We need a shaft that carries one wrist drive through a robot's forearm, turning inside a tube of 42 mm bore and round another shaft of 20 mm. Its rear end, 35 mm thick, is pressed into a gear hub with a 34.97 mm bore, its front end slides into a socket with a 35 mm bore, and each holds 46 mm of it; the far ends of these seats are 775 mm apart. Both bores have a 6 mm keyway that reaches 2.8 mm beyond the bore. The shaft passes 18 N m, about 43 at peak, at 2,000 rpm, and must go in from the rear when the wrist is already built. 3,000 a year.

A shaft lies inside and another outside, so this one is a tube: 36 mm outside and 25 inside, with 3 mm of air to the outer tube and 2.5 to the inner shaft. On 775 mm it would whirl near 8,900 rpm, far above 2,000.

It is sawn from heat-treated 42CrMo4 stock. Only the last 50 mm at each end are ground, to 35 mm. The front seat is 0.02 mm smaller, so that it slides into its socket.

A standard 10 x 8 key for this diameter needs a keyway 5 mm deep, which would reach the bore and leave no wall. A 6 x 6 x 40 key needs 3.5 mm and leaves a 1.5 mm wall. It is enough: 43 N m at 17.5 mm radius is 2.5 kN, and over 34 x 2.5 mm of key flank that is 29 MPa. Both keyways lie in line, 24 mm from the ends to their middles.

The model, in FreeCAD:

```python
"""J5 shaft."""

import FreeCAD as App
import Part
from FreeCAD import Vector

FOREARM_LENGTH = 1280
SHAFT_SEAT, SHAFT_KEY, KEY_INSET = 50, (6, 40), 24

# A tube from its back end toward the wrist, ground and keyed at both ends.
# It is pressed home in its centre gear, which carries the bearings.
back, front = -269, 236 - FOREARM_LENGTH
d, bore, play = 35, 25, 0.02
length = back - front


def drum(d, start, end):
    return Part.makeCylinder(d / 2, end - start, Vector(0, 0, start))


def key_slot(z):
    """A shaft's keyway on +x, for a round-ended key to DIN 6885 with its middle at z."""
    key_width, key_length = SHAFT_KEY
    floor = d / 2 - 3.5
    r = key_width / 2
    low, high = z - key_length / 2, z + key_length / 2
    a = Vector(floor, -r, low + r)
    b = Vector(floor, r, low + r)
    c = Vector(floor, r, high - r)
    e = Vector(floor, -r, high - r)
    slot = Part.Wire([
        Part.Arc(a, Vector(floor, 0, low), b).toShape(),
        Part.LineSegment(b, c).toShape(),
        Part.Arc(c, Vector(floor, 0, high), e).toShape(),
        Part.LineSegment(e, a).toShape(),
    ])
    return Part.Face(slot).extrude(Vector(key_width, 0, 0))


piece = drum(d, 0, SHAFT_SEAT).multiFuse([
    drum(d - play, length - SHAFT_SEAT, length),
    drum(d + 1, SHAFT_SEAT, length - SHAFT_SEAT),
]).removeSplitter()
piece = piece.cut(drum(bore, 0, length))
for z in (KEY_INSET, length - KEY_INSET):
    piece = piece.cut(key_slot(z))

result = piece
Part.show(result)
```
